Chips and grit must stay out of the drive in the middle of a three-jaw gripper, so its front needs a lid. It carries no load. Heights are from the lid's seat.
- Recess in the housing: 27.2 mm across, 2 mm deep; nothing may stand above its rim, because the fingers pass 1 mm over it.
- Threads: three M2.5, at radius 10, 120° apart.
- Below: the jaws slide 0.3 mm under the seat.
- Beside it: full-height steps on the jaws come in to radius 13.68 when closed.
- Damp workshop air, wiped down often. 600 a year.

A flat disc is enough, so it is laser cut from 2 mm sheet, which fills the recess flush. Stainless 304 needs no coating against damp and wiping.

The closed jaws set the diameter. At 26.1 mm the edge is at radius 13.05, which leaves 0.63 mm to their steps. When the jaws open, the steps move away and leave a gap that a fixed disc can't cover. The screws must not stand proud either, so the three holes are countersunk to 5.4 mm at 90°. The cone is 1.35 mm deep and leaves 0.65 mm of straight 2.7 mm hole below. The underside stays flat, since the jaws run only 0.3 mm beneath it.

The part in build123d (millimetres):

```python
"""Centre cover."""

from math import cos, radians, sin
from build123d import *

SIDE_ANGLES = (90, 210, 330)
COVER_D, COVER_T, COVER_SCREW_R, COVER_HOLE_D, COVER_SINK_D = 26.1, 2, 10, 2.7, 5.4
ON_FLOOR = (Align.CENTER, Align.CENTER, Align.MIN)


def polar(radius, angle):
    return radius * cos(radians(angle)), radius * sin(radians(angle))


with BuildPart() as cover:
    Cylinder(COVER_D / 2, COVER_T, align=ON_FLOOR)
    with Locations([(*polar(COVER_SCREW_R, a), COVER_T) for a in SIDE_ANGLES]):
        CounterSinkHole(COVER_HOLE_D / 2, COVER_SINK_D / 2, counter_sink_angle=90)

result = cover.part
```
